Cables run forward along the inside of a mower's side plates, then hang in loops to a moving deck. Design a support to which a bundle can be tied, so that the loops do not drag on the connectors. One design must serve two places.

- Steel side plate, 3 mm thick. The bundle's middle runs level, 26 mm in from its inner face.
- Bundles are 34 mm across at one place and 27 mm at the other.
- Cable ties are 4.8 mm wide and 1.4 mm thick.
- At the rear place, a rubber grommet begins 10 mm behind the middle of the tie.
- A snagged loop may pull the bundle down with 100 N.
- Vibration, rain and dust.
- 2,400 a year.

A flat shelf under the bundle is enough, with the tie passing round the cables and through two slots. It reaches 52 mm from the side plate, so the bundle lies over its middle. It is 18 mm wide, which keeps its edge 1 mm from the grommet.

The slots are 36 mm apart. A tie round the 34 mm bundle therefore drops almost straight into them, and the smaller bundle is drawn down between them. Each slot is 3 × 6 mm, so a 4.8 × 1.4 mm tie threads easily.

The weakest section is at the slot beside the side plate, where 12 mm of width remains. A 100 N pull acts 19.5 mm away: 1,950 / (12 × 3² / 6) = 108 MPa, which 3 mm S235 carries. The shelf is laser cut, with its free corners rounded at 3 mm, welded on by its end and powder coated with the frame. Raw laser-cut edges would chafe the cables and ties as the mower shakes, so the flat blank is brushed on both faces before welding. This breaks every edge by 0.3 mm, those of the slots included.

CAD program (OpenSCAD, mm):

```openscad
// Cable shelf. A tie goes round the cables and through its slots, and takes their pull; the origin is on its top, under the cables.

$fn = 96;

SIDES = [-1, 1];  // away from the side plate, towards it
PLATE = 3;
BODY_X = 303;
INNER_X = BODY_X - PLATE;
GROMMET_X = 274;
TIE_W = 4.8;
SHELF_W = 18;  // the shelf's width
SHELF_SLOT_X = 18;  // each slot's distance from its middle
CORNER_R = 3;
eps = 0.01;

end = INNER_X - GROMMET_X;
half = SHELF_W / 2;
slot = TIE_W / 2 + 0.6;

module blank() {
    hull() {
        translate([0, -half]) square([end, SHELF_W]);
        for (s = SIDES)
            translate([-end + CORNER_R, s * (half - CORNER_R)]) circle(CORNER_R);
    }
}

// The flat blank is brushed on both faces before welding, to break every edge by 0.3, the slots' too; it isn't drawn
difference() {
    translate([0, 0, -PLATE]) linear_extrude(PLATE) blank();
    for (s = SIDES)
        translate([s * SHELF_SLOT_X, 0, -PLATE / 2])
            cube([PLATE, 2 * slot, PLATE + 2 * eps], center = true);
}
```
